Between the front and rear wheels on the right of a toy battle robot, the bare hull flank needs an armour box with machine-like detail, and children will lift the 1.3 kg robot by it and its opposite number. Taking x forward from midway between the axles, y from the centreline and z from the floor, the flank stands at y = -63 mm at z = 62 and leans inward by 1° above and below that, and two lugs with 2.1 mm pilot holes hang from it at x = -18 and 14, y = -71, their lower ends at z = 41.7 for screws from below. The tyres begin at x = ±42.6 and reach out to y = -114, and a wedge on the flank, 0.6 mm proud, starts at x = 29.4.

Nothing here turns or seals; the box has to look solid, weigh little and hang on two screws. I make it an ABS shell with 1.5 mm walls, open toward the hull, injection moulded and painted.

It is about 59 mm long, 43 mm high and 30 mm deep, which leaves about 14 mm to each tyre. Beside a driven wheel, a gap that lets in a 5 mm rod should let in a 13 mm one too. With the rear side 4 mm further back, the gap there would be 10 mm, a finger trap; so the box stops short of that, and its ribs are closed up to suit. Its sides narrow outward by 0.6 to 1° for release.

The face has two bands of five ribs, 1.9 mm high, with a channel 2.8 mm deep between them. The inside follows this relief, so the wall of the face stays even and does not sink. With a solid pad on the side toward the front wheel, the wall there would be 3.1 to 3.3 mm thick and would sink, so the hollow runs 1.6 to 1.8 mm further out behind the pad and leaves 1.5 mm. A D-shaped recess in the top would need a slide, and between it and the face the top would be 2.7 mm thick and sink too. So the recess runs out through the face, its floor falling outward by 1°: that leaves 1.3 mm under it and saves the slide.

The screw holes in the floor are slots open toward the hull, so the mould forms them without a slide too. A lift presses the floor up against the lugs; the box then bears on the flank at z = 62, 20.3 mm above the lugs' ends. The outward pull on the foot, 6.4 N × 22.6/20.3 = 7 N, is held by the screws' clamping, which at a friction of 0.2 need be only 18 N each.

The part in FreeCAD (millimetres):

```python
"""Right side box."""

import math
import FreeCAD as App
import Part
from FreeCAD import Vector

PLAN = App.Rotation()
SIDE = App.Rotation(Vector(1, 0, 0), 90)
WALL = 1.5
DRAFT = 1
PIN_DRAFT = 0.6  # on the cap
CLEAR_D = 2.9
HULL_Y = 63
BOX_Y, BOX_RIB, BOX_CHANNEL_DEPTH = 93.6, 1.9, 2.8  # face of its ribs, their height, and the channel between their two bands
BOX_OUTLINE = [(-28.7, 40), (26.3, 40), (27.6, 75.9), (15.6, 81.3), (-21, 81.3), (-28.7, 74)]  # 13.9 mm clear of the rear tyre, for fingers
BOX_CAP = [(-29.6, 67.5), (28.4, 67.5), (28.9, 76.7), (15.9, 82.7), (-21.5, 82.7), (-29.6, 75)]
BOX_STEP = [(-36, -90.2), (-25.5, -90.2), (15.8, -77.2), (31, -72)]  # where the cap ends, in plan
BOX_CHANNEL = [(-40, 66.2), (-0.2, 67.8), (3.4, 61.2), (14.2, 61.2), (32, 81.5), (40, 81.5), (40, 53), (4.2, 53), (0.6, 58.2), (-40, 58.2)]
BOX_RIBS, UPPER_RIB, LOWER_RIB = 5, (-22, 9.35, 6.4), (-24.6, 11.8, 5, 9.2)  # first place, pitch and width; the lower ones widen upward
BOX_PAD, BOX_PAD_Y = [(25.2, 46.5), (28.1, 46.5), (29.2, 71), (26, 71)], 85  # on its front; so high that its hollow runs into the cap's
BOX_RECESS, BOX_RECESS_Y, BOX_RECESS_DEPTH = (1.2, 14.8), 74.2, 1.4  # its sides, where its cut starts behind the step, and its depth
BOX_LUGS = (-18, 14)
BOX_LUG_Y = 71


def tan(degrees):
    return math.tan(math.radians(degrees))


def span(u0, u1, v0, v1):
    return [(u0, v0), (u1, v0), (u1, v1), (u0, v1)]


def inset(corners, by):
    """The outline with its edges moved inward, all alike or each by its own amount."""
    p = [complex(*c) for c in corners]
    by = by if isinstance(by, list) else [by] * len(p)
    way = math.copysign(1, sum((a.conjugate() * b).imag for a, b in zip(p, p[1:] + p[:1])))
    normals = [1j * way * (b - a) / abs(b - a) for a, b in zip(p, p[1:] + p[:1])]
    moved = []
    for k in range(len(p)):
        m, n = normals[k - 1], normals[k]
        turn = (m.conjugate() * n).imag
        q = p[k] + 1j * (by[k] * m - by[k - 1] * n) / turn
        moved.append((q.real, q.imag))
    return moved


def outline(corners, plane=PLAN, height=0):
    """The closed wire through the corners, with an arc at each that has a radius."""
    p = [complex(*c[:2]) for c in corners]
    runs = []
    for k, c in enumerate(corners):
        run = [0j]
        if len(c) > 2:
            r = c[2]
            a, b = (q / abs(q) for q in (p[k - 1] - p[k], p[(k + 1) % len(p)] - p[k]))
            half = math.acos((a.conjugate() * b).real) / 2
            run = [a * r / math.tan(half), (a + b) / abs(a + b) * (r / math.sin(half) - r), b * r / math.tan(half)]
        runs.append([plane.multVec(Vector((p[k] + q).real, (p[k] + q).imag, height)) for q in run])
    edges = []
    for run, after in zip(runs, runs[1:] + runs[:1]):
        if len(run) > 1:
            edges.append(Part.Arc(*run).toShape())
        edges.append(Part.LineSegment(run[-1], after[0]).toShape())
    return Part.Wire(edges)


def prism(corners, start, end, draft=0, plane=PLAN, wall=0):
    """A sketch extruded from one height to another, narrowing by its draft (one angle, or one for each edge)."""
    first = inset(corners, wall) if wall else corners
    if not draft:
        return Part.Face(outline(first, plane, start)).extrude(plane.multVec(Vector(0, 0, end - start)))
    drafts = draft if isinstance(draft, list) else [draft] * len(corners)
    last = inset(first, [tan(d) * abs(end - start) for d in drafts])
    return Part.makeLoft([outline(first, plane, start), outline(last, plane, end)], True, True)


def fork(x, inner, end, width=CLEAR_D):
    """A slot for a screw at (x, inner) that is open toward end, so that the core can form it."""
    way = math.copysign(width / 2, end - inner)
    return [(x - width / 2, inner - way, width / 2 - 0.1), (x + width / 2, inner - way, width / 2 - 0.1), (x + width / 2 + 0.15, end), (x - width / 2 - 0.15, end)]


def box_step(wall=0):
    """All that lies inboard of the bevelled step across the box's top."""
    corners = [*BOX_STEP, (BOX_STEP[-1][0], -50), (BOX_STEP[0][0], -50)]
    top = BOX_OUTLINE[3][1] - wall
    return prism(corners, 60, top, wall=wall).fuse(prism(corners, top, top + 3, [40, 40, 40, 0, 0, 0], wall=wall))


def box_relief(wall=0):
    """What is cut from the box's face: the stepped channel, which bevels the ribs' ends, and the grooves between the ribs."""
    (x0, pitch0, wide), (x1, pitch1, foot, head) = UPPER_RIB, LOWER_RIB
    upper = [span(x - wide / 2, x + wide / 2, 60.5, 84) for x in (x0 + k * pitch0 for k in range(BOX_RIBS))]
    lower = [[(x - foot / 2, 39), (x + foot / 2, 39), (x + head / 2, 60), (x - head / 2, 60)] for x in (x1 + k * pitch1 for k in range(BOX_RIBS))]
    floor, out = BOX_Y - BOX_RIB - wall, BOX_Y + 0.2
    grooves = prism(span(-38, 38, 36, 86), floor, out, plane=SIDE).cut([prism(rib, floor, out, 6, SIDE, 0.8 * wall) for rib in upper + lower])
    return grooves, prism(BOX_CHANNEL, BOX_Y - BOX_CHANNEL_DEPTH - wall, out, [-42] * 4 + [0, 0] + [-30] * 3 + [0], SIDE, -0.5 * wall)


def side_box_form(wall=0):
    root = HULL_Y + 0.1 - bool(wall)
    cap = prism(BOX_CAP, root, BOX_Y - wall, PIN_DRAFT, SIDE, wall).common(box_step(wall))
    grooves, channel = box_relief(wall)
    return prism(BOX_OUTLINE, root, BOX_Y - wall, DRAFT, SIDE, wall).cut(grooves).cut(channel).fuse(cap)


def box_recess(reach=86):
    """The recess in the box's top, from the step out through the face; it widens outward, so that it needs no slide."""
    floor = BOX_OUTLINE[3][1] - BOX_RECESS_DEPTH - 0.2
    return prism(span(*BOX_RECESS, floor, reach), BOX_RECESS_Y, BOX_Y + 1, -DRAFT, SIDE).cut(box_step())


def under_box_recess():
    """The wall under it, run out to the box's face so that the core draws."""
    (x0, x1), top = BOX_RECESS, BOX_OUTLINE[3][1]
    block = prism(span(x0 - WALL, x1 + WALL, top - BOX_RECESS_DEPTH - WALL, top + 1), BOX_RECESS_Y, BOX_Y, -DRAFT, SIDE)
    return block.cut(prism([*BOX_STEP, (BOX_STEP[-1][0], -50), (BOX_STEP[0][0], -50)], 60, 90, wall=WALL - 0.2))


def make_right_side_box():
    box = side_box_form().fuse(prism(BOX_PAD, HULL_Y + 0.1, BOX_PAD_Y, DRAFT, SIDE)).removeSplitter()
    pad_hollow = prism(BOX_PAD, HULL_Y - 0.9, BOX_PAD_Y - WALL, DRAFT, SIDE, [WALL, WALL, WALL, -WALL])  # open to the box's own hollow
    box = box.cut([side_box_form(WALL).cut(under_box_recess()), pad_hollow])
    box = box.cut([box_recess(), *[prism(fork(x, -BOX_LUG_Y, -HULL_Y + 1), 39, 43) for x in BOX_LUGS]])
    return box.removeSplitter()


result = make_right_side_box()
Part.show(result)
```
